Floor of a drone's removable battery, 100 a year. Datum: middle of its underside; x across, y aft, z up.
- Cells: twelve, each 10.5 × 160 × 120 mm and 455 g, side by side at 11.2 mm pitch on a 2 mm pad, centred at y −8. They must not slide aft at 2 g.
- Case: a sleeve, 142.6 × 195 mm inside. Tapping screws: 2.9 mm front and rear at x ±37, z 4.8; 2.2 mm in the sides at y ±91, z 5. Each side also has 6.7 mm holes for clinch nuts at y ±45.75 and ±54.25, z 9.7, which the floor piece must close from inside.
- Circuit board: upright, front face at y 80; 2.9 mm screws at x ±56, z 18.
- Connector at y 86: a socket on the board, 48 × 8.8 mm, flush with the underside. The aircraft's plug, 48 × 12 mm, meets it from below, inside a foam ring 58 × 21 × 3 mm that is squeezed by a third.
- Aircraft guide pins: 5 mm across, 20 high, at (46, 92.8) and (−64.5, 92.8).
- Water that gets in must drain aft at x ±53.

One piece has to locate cells, board, connector and pins, with bosses in several directions. At 100 a year I sinter it in PA12, with no mould.

The tray is 0.2 mm clear of the case all round. Its floor is 3 mm. It rests on the aircraft, but in the hand it carries the cells' 54 N between its edges: about 2 MPa in the middle, with a sag of about 1 mm, and at most 7 MPa in the gutter, where 1.5 mm is left. PA12 bears over 40 MPa, so that is enough. The cell bay is 136 mm wide, 1.2 mm more than the stack on each side.

A kerb behind the cells, 4 mm thick, rises to z 40. At 2 g the cells push with 107 N; if the kerb's upper edge took all of it, its root would see about 8 MPa.

The pin holes are 5.3 mm with a 1 mm lead-in. One is round and the other is a slot, 0.6 mm longer each way in x, so that the pins' spacing can't jam the pack. The foam ring sits in a recess 2 mm deep. A gutter along the rear of the bay, 1.5 mm deep, leads to two 2.5 mm drains. The shelf behind the board lies at z 9 behind a rim at z 13, so water shut in there would stand up to the board's lower edge at z 12. A 4 mm hole from the shelf down into each drain, at x ±53, y 86, lets it out. It is wider than the drain, so that it cuts right through it, and leaves 1.5 mm of floor.

CAD program (CadQuery, mm):

```python
"""Battery base. The tray on which the cells stand; case, sides and management board are screwed to it."""

import cadquery as cq

HUB_HALF = 75
HUB_END = 100
HUB_CORNER = 6
FOAM_GAP = 0.7
VENT_D = 2.5
SOCKET_Y, SOCKET = 86, (48, 12)  # battery connector
BOARD_T = 1.6
GUIDE_D, GUIDE_H, GUIDE_PLAY = 5, 20, 0.15  # two tapered pins lead the battery on to its plug
GUIDES = {(46, 92.8): 0, (-64.5, 92.8): 0.6}  # place, and float along x: one enters a round hole and the other a slot
LATCH_Y = 50
PACK_WALL = 2.5
PACK_SIDE = 1.2
PACK_FLOOR = 3
PACK_RIM = 11
PACK_SCREW = (37, 4.8)
PACK_FOOT_SCREWS = [(-91, 5), (91, 5)]
CELL, CELL_COUNT, CELL_Y = (10.5, 160, 120), 12, -8  # 29 Ah pouch cells in series
CELL_PITCH, CELL_ROOM = CELL[0] + FOAM_GAP, 1.2  # a foam spacer takes up each cell's tolerance and swelling; room at each side of the stack
END_PAD = (132, 102)
KERB_T = 4
KERB_TOP = 40
DRAIN_X, GUTTER = 53, (6, 1.5)  # the base drains to the rear through two porous plugs
PLUG_SEAL = (58, 21)
PLUG_SEAL_SEAT = 2
PACK_BOARD_Y = 80
PACK_BOARD_SCREW = (56, 18)
PILOT = {2.2: 1.75, 2.9: 2.3}
BOTH = (-1, 1)


def corners(x, y):
    return [(i * x, j * y) for i in BOTH for j in BOTH]


def slab(x, y, z):
    """A block between two values on each axis."""
    size = [abs(v[1] - v[0]) for v in (x, y, z)]
    return cq.Workplane("XY").box(*size).translate(tuple(sum(v) / 2 for v in (x, y, z)))


def plate(size, radius, z, at=(0, 0)):
    """A rounded rectangle between two heights."""
    return cq.Workplane("XY", origin=(*at, z[0])).rect(*size).extrude(z[1] - z[0]).edges("|Z").fillet(radius)


PACK_HALF = HUB_HALF - PACK_SIDE
PACK_INSIDE = (2 * (PACK_HALF - PACK_WALL), 2 * (HUB_END - PACK_WALL))
CELL_FRONT = CELL_Y - CELL[1] / 2
CELL_REAR = CELL_Y + CELL[1] / 2
DRAINS = [(side * DRAIN_X, PACK_FLOOR - GUTTER[1] + VENT_D / 2 + 0.1) for side in BOTH]

half, end, stack = PACK_INSIDE[0] / 2 - 0.2, PACK_INSIDE[1] / 2 - 0.2, (CELL_PITCH * CELL_COUNT - FOAM_GAP) / 2 + CELL_ROOM

base = plate((2 * half, 2 * end), HUB_CORNER - PACK_WALL, (0, PACK_RIM + 2))
base = base.cut(slab((-stack, stack), (CELL_FRONT - 0.5, CELL_REAR), (PACK_FLOOR, PACK_RIM + 2)))
kerb = (
    cq.Workplane("YZ")
    .polyline([
        (CELL_REAR, PACK_RIM),
        (CELL_REAR + KERB_T, PACK_RIM),
        (CELL_REAR + KERB_T, KERB_TOP),
        (CELL_REAR + 1.5, KERB_TOP),
        (CELL_REAR, KERB_TOP - 3),
    ])
    .close()
    .extrude(END_PAD[0] / 2, both=True)
)
base = base.union(kerb)
base = base.cut(slab((-stack, stack), (CELL_REAR - GUTTER[0], CELL_REAR), (PACK_FLOOR - GUTTER[1], PACK_FLOOR)))
base = base.cut(
    cq.Workplane("XZ", origin=(0, HUB_END, 0)).pushPoints(DRAINS).circle(VENT_D / 2).extrude(HUB_END - CELL_REAR)
)
base = base.cut(slab((-half, half), (PACK_BOARD_Y, end), (PACK_RIM - 2, PACK_RIM + 2)))

# from the shelf behind the board into each drain
base = base.cut(
    cq.Workplane("XY", origin=(0, SOCKET_Y, PACK_RIM - 2))
    .pushPoints([(side * DRAIN_X, 0) for side in BOTH])
    .circle(4 / 2)
    .extrude(-(PACK_RIM - 2 - PACK_FLOOR + GUTTER[1]))
)

for side in BOTH:  # posts for the board
    base = base.union(slab(
        (side * (PACK_BOARD_SCREW[0] - 5), side * (PACK_BOARD_SCREW[0] + 5)),
        (PACK_BOARD_Y - 7, PACK_BOARD_Y),
        (PACK_RIM, PACK_BOARD_SCREW[1] + 5),
    ))

base = base.cut(slab(
    (-SOCKET[0] / 2 - 0.2, SOCKET[0] / 2 + 0.2),
    (PACK_BOARD_Y + BOARD_T - 0.2, 2 * SOCKET_Y - PACK_BOARD_Y - BOARD_T + 0.2),
    (0, PACK_RIM),
))
base = base.cut(plate((PLUG_SEAL[0] + 0.4, PLUG_SEAL[1] + 0.4), 3, (0, PLUG_SEAL_SEAT), (0, SOCKET_Y)))

for (x, y), drift in GUIDES.items():
    d = GUIDE_D + 2 * GUIDE_PLAY
    side_line = [(d / 2 + 1, 0), (d / 2, 1), (d / 2, GUIDE_H + 1)]
    base = base.union(plate((8 + 2 * drift, 8), 1.5, (PACK_FLOOR, GUIDE_H + 2.5), (x, y)))
    for at in sorted({x - drift, x + drift}):
        base = base.cut(
            cq.Workplane("XZ", origin=(at, y, 0))
            .polyline([(0, 0), *side_line, (0, GUIDE_H + 1)])
            .close()
            .revolve(360, (0, 0), (0, 1))
        )
    if drift:
        base = base.cut(
            cq.Workplane("YZ", origin=(x, y, 0))
            .polyline([*side_line, *[(-u, z) for u, z in side_line[::-1]]])
            .close()
            .extrude(drift, both=True)
        )

for side in BOTH:
    base = base.cut(
        cq.Workplane("XZ", origin=(0, side * end, PACK_SCREW[1]))
        .pushPoints([(-PACK_SCREW[0], 0), (PACK_SCREW[0], 0)])
        .circle(PILOT[2.9] / 2)
        .extrude(side * 7.4)
    )

for side, y in corners(1, LATCH_Y):  # walls that close the case's holes for the clinch nuts
    base = base.union(slab((side * stack, side * half), (y - 10, y + 10), (PACK_RIM, PACK_RIM + 5)))

for side in BOTH:
    base = base.cut(
        cq.Workplane("YZ", origin=(side * half, 0, 0))
        .pushPoints(PACK_FOOT_SCREWS)
        .circle(PILOT[2.2] / 2)
        .extrude(-side * 3.2)
    )

base = base.cut(
    cq.Workplane("XZ", origin=(0, PACK_BOARD_Y, PACK_BOARD_SCREW[1]))
    .pushPoints([(side * PACK_BOARD_SCREW[0], 0) for side in BOTH])
    .circle(PILOT[2.9] / 2)
    .extrude(7)
)

result = base
```
